This part carries the lift motor of a wafer robot beside its ball screw and lets the drive belt be fitted and tensioned. Origin: the screw's axis, at the underside of a fixed bridge; the motor lies toward -x.

- Bridge: 70 mm wide in x, with M5 threads at (0, ±52) and (-24, ±52).
- Motor: upright, 60 mm square, 1.5 kg, pilot 50 mm, four M5 screws on a 70 mm circle. They come from above and reach 6 mm below its flange.
- Motor axis in use: x = -95.6. It must move 8 mm inward to fit the belt and 1.5 mm outward to tension it.
- A lock nut on the screw, 22 mm across flats, reaches from 2.5 to 9.5 mm below the bridge.
- Belt pull: up to 200 N, 28.5 mm below the bridge.
- Room air; 200 a year.

Motor and bridge both seat on the upper face, so a flat plate is enough. It is milled from 6 mm aluminium, 154 × 124 mm, which gives the motor screws their full 6 mm of thread.

The whole plate slides. Four slots, 5.5 mm wide with 9.5 mm between end centres, are offset so that it can move 8 mm in and 1.5 mm out. The lock nut hangs through the plate's thickness, so a central slot 30 mm wide has the same travel. The nut measures 25.4 mm across its corners and keeps 2.3 mm a side.

A 50 mm bore centres the motor, with four M5 threads around it.

Belt pull bends the plate where it leaves the bridge: 200 N × 28.5 mm = 5.7 N m. Less the two outer slots, 113 mm of width remains, a section modulus of 678 mm³, so the stress is about 8 MPa. Aluminium carries that easily.

The model, in FreeCAD:

```python
"""Motor plate. It slides under the bridge to tension the belt; z = 0 is the plate's underside, 6 mm below the bridge's."""

import math
import FreeCAD as App
import Part
from FreeCAD import Vector

CLEARANCE = {3: 3.4, 4: 4.5, 5: 5.5, 6: 6.6, 8: 9}


def polar(r, angle, at=(0, 0)):
    return at[0] + r * math.cos(math.radians(angle)), at[1] + r * math.sin(math.radians(angle))


def bolt_circle(d, count, start=0, at=(0, 0)):
    return [polar(d / 2, start + 360 * k / count, at) for k in range(count)]


def both_sides(*points):
    return [(x, side * y) for x, y in points for side in (1, -1)]


def four_corners(x, y, at=(0, 0)):
    return [(at[0] + u, at[1] + v) for u, v in both_sides((x, y), (-x, y))]


LOCK_NUT_ROOM = 30
LIFT_MOTOR_X = -95.6
LIFT_MOTOR_PILOT = 50
LIFT_MOTOR_SCREWS = bolt_circle(70, 4, 45)
MOTOR_PLATE_T, MOTOR_PLATE_W, MOTOR_PLATE_ENDS = 6, 124, (-128, 26)
TENSION_TRAVEL, BELT_SLACK = 3, 6.5  # the lift motor slides so much further in, to let its belt over the flanges
MOTOR_PLATE_SCREWS = four_corners(12, 52, (-12, 0))  # beside pulley and belt, where a key reaches them


def plain_hole(d, depth, at):
    return Part.makeCylinder(d / 2, depth, Vector(at[0], at[1], 0))


def tension_slots(points, width, slack=0):
    slots = []
    r = width / 2
    for x, y in points:
        x1 = x - slack - TENSION_TRAVEL / 2
        x2 = x + TENSION_TRAVEL / 2
        outline = Part.Wire([
            Part.LineSegment(Vector(x1, y - r, 0), Vector(x2, y - r, 0)).toShape(),
            Part.Arc(Vector(x2, y - r, 0), Vector(x2 + r, y, 0), Vector(x2, y + r, 0)).toShape(),
            Part.LineSegment(Vector(x2, y + r, 0), Vector(x1, y + r, 0)).toShape(),
            Part.Arc(Vector(x1, y + r, 0), Vector(x1 - r, y, 0), Vector(x1, y - r, 0)).toShape(),
        ])
        slots.append(Part.Face(outline).extrude(Vector(0, 0, MOTOR_PLATE_T)))
    return slots


MOTOR_FLANGE_SCREWS = [(LIFT_MOTOR_X + x, y) for x, y in LIFT_MOTOR_SCREWS]

plate = Part.makeBox(MOTOR_PLATE_ENDS[1] - MOTOR_PLATE_ENDS[0], MOTOR_PLATE_W, MOTOR_PLATE_T,
                     Vector(MOTOR_PLATE_ENDS[0], -MOTOR_PLATE_W / 2, 0))
plate = plate.makeFillet(5, [e for e in plate.Edges if e.BoundBox.ZLength > MOTOR_PLATE_T / 2])

cutouts = tension_slots([(0, 0)], LOCK_NUT_ROOM, BELT_SLACK)
cutouts.append(plain_hole(LIFT_MOTOR_PILOT, MOTOR_PLATE_T, (LIFT_MOTOR_X, 0)))
cutouts += tension_slots(MOTOR_PLATE_SCREWS, CLEARANCE[5], BELT_SLACK)
cutouts += [plain_hole(5, MOTOR_PLATE_T, at) for at in MOTOR_FLANGE_SCREWS]

result = plate.cut(cutouts)
Part.show(result)
```
